Four ribs shape the film-covered rudder of a model aircraft, and one pattern should serve them all. Aft of the hinge line, the front spar ends at 7.7 mm; a trailing strip 2 mm thick and 25 mm wide begins at 97 mm and ends at 122 mm. The films' inner faces are 14.9 mm apart at the spar and close at 3.2° a side. The lowest rib is also pushed sideways by an upright 1.5 mm steering wire, 70 mm aft on the mid-plane, with up to 12 N. Eight ribs a year go into aircraft that live outdoors and must stay light at the tail.

The shape is a flat taper with a slot, so 2 mm plywood from the laser gives it directly. The rib is 96.2 mm long, 14.7 mm high at the spar and 4 mm at the rear, which leaves 0.1 mm for glue under each film.

Its rear end is a fork. The 2.2 mm slot takes 7 mm of the trailing strip, so the strip is centred while the glue dries. The prongs thin to 0.9 mm at their ends, which is enough once they are glued to the strip, but they need care before that.

A 1.7 mm hole 70 mm aft takes the steering wire with room for glue. At 12 N the wire bears on 1.5 × 2 mm, or 4 MPa, which plywood stands. Only the lowest rib uses the hole, but cutting it in all four keeps one pattern and costs no strength that matters there.

CAD program (OpenSCAD, mm):

```openscad
// Rudder rib. The hinge line is at x = 0 and aft is -x; y points up the rudder, and z across it.

$fn = 96;

GLUE = 0.1;  // bond line
THIN_PLY = 2;
HINGE_GAP = 1.7;
HINGE_SPAR = 6;
BEVEL = 3;
FILM = 0.1;  // polyester covering, glued to the closed frame and shrunk taut
FILM_IN = FILM + GLUE;
EDGE_STICK = [25, 2];
EDGE_FORK = 7;
FIN_T = 15;
STEER_D = 1.5;
STEER_X = -70;

SPAR_BACK = HINGE_GAP + HINGE_SPAR;
RUDDER_CHORD = 122;
RUDDER_HALF = FIN_T / 2 + FILM_IN;

taper = atan((RUDDER_HALF - FILM_IN - EDGE_STICK[1] / 2) / (RUDDER_CHORD - HINGE_GAP - BEVEL));

function surface_half(x, inset = FILM_IN) =
    RUDDER_HALF + (x + HINGE_GAP + BEVEL) * tan(taper) - inset / cos(taper);

hole_x = STEER_X;
hole_d = STEER_D + 2 * GLUE;

front = -SPAR_BACK - GLUE;
rear = EDGE_STICK[0] - EDGE_FORK - RUDDER_CHORD;

module rib() {
    slot = EDGE_STICK[1] + 2 * GLUE;

    rotate([90, 0, 0])
        linear_extrude(THIN_PLY, center = true)
            difference() {
                polygon([for (p = [[rear, -1], [front, -1], [front, 1], [rear, 1]])
                    [p[0], p[1] * surface_half(p[0])]]);
                translate([-RUDDER_CHORD, -slot / 2])
                    square([EDGE_STICK[0] + GLUE, slot]);
                translate([hole_x, 0])
                    circle(d = hole_d);
            }
}

rib();
```
